Please design the screw on which the two arms of a small surgical needle holder turn.

Heights are from the plane where the arms lie on each other. The upper arm has a reamed eye 2.2 mm across from 0 to 0.9 mm, then a 3.0 mm counterbore up to its outer face at 1.7 mm. The lower arm is tapped M1.6 × 0.35 right through to its outer face at -1.7 mm, where there is a 90 degree countersink 2.0 mm across.

The upper arm must turn freely with at most 0.05 mm of play, while the screw stays fixed in the lower one and never works loose. Nothing may stand out on either side. With a needle far back in the jaws, the arms load the screw crosswise with about 140 N. It is washed and steamed at 134 °C. Yearly need: 1,500.

The screw must be tight in one arm and free in the other, so it has a shoulder. This is 2.17 mm across, for 0.03 mm of play, and 0.91 mm long, 0.01 more than the eye is deep. It seats on the lower arm and leaves the upper one free.

Under the shoulder a relief 1.15 mm across and 0.5 long lets it seat squarely. The neck is meant only to pull, while friction under the shoulder carries the side load. At a friction of 0.2, 140 N would need 700 N of preload, or 670 MPa in the neck, so slip at that load is a weak spot to be tested.

The head is 2.9 mm across and 0.79 thick, which brings it flush. Its slot is 0.4 mm wide and only 0.35 deep, so 0.44 mm of head remains beneath.

Only about three turns of thread hold, so the end is peened out to 2 mm in the countersink. That needs a soft end: the screw is turned from cold-drawn 304 stainless and not hardened.

The part in CadQuery (millimetres):

```python
"""Pivot screw."""

import cadquery as cq

SIDE = 1.7
THREAD = 1.6
HEAD_D = 2.9
SCREW_EDGE = 0.1
EYE, EYE_DEEP, PLAY, END_PLAY = 2.2, 0.9, 0.03, 0.01  # the upper arm turns on the screw's shoulder, which is longer by the end play
RELIEF_D, RELIEF_W = 1.15, 0.5  # lets the shoulder seat, so that the neck only pulls
PEEN_D = 2  # countersink into which the screw's end is peened
SLOT_W = 0.4
SLOT_DEEP = 0.35


def pivot_blank(length):
    """Its shoulder is pulled tight on the lower arm's lap, z = 0."""
    return (
        cq.Workplane("XY", origin=(0, 0, -length))
        .circle(THREAD / 2)
        .extrude(length - RELIEF_W)
        .faces(">Z")
        .workplane()
        .circle(RELIEF_D / 2)
        .extrude(RELIEF_W)
        .faces(">Z")
        .workplane()
        .circle((EYE - PLAY) / 2)
        .extrude(EYE_DEEP + END_PLAY)
        .faces(">Z")
        .workplane()
        .circle(HEAD_D / 2)
        .extrude(SIDE - EYE_DEEP - END_PLAY)
        .faces("<Z or >Z")
        .edges()
        .chamfer(SCREW_EDGE)
        .faces(">Z")
        .workplane()
        .rect(2 * HEAD_D, SLOT_W)
        .cutBlind(-SLOT_DEEP)
    )


# the soft end, peened flush
peen = cq.Solid.makeCone(PEEN_D / 2, THREAD / 2, (PEEN_D - THREAD) / 2, pnt=cq.Vector(0, 0, -SIDE))

result = pivot_blank(SIDE).union(cq.Workplane(obj=peen))
```
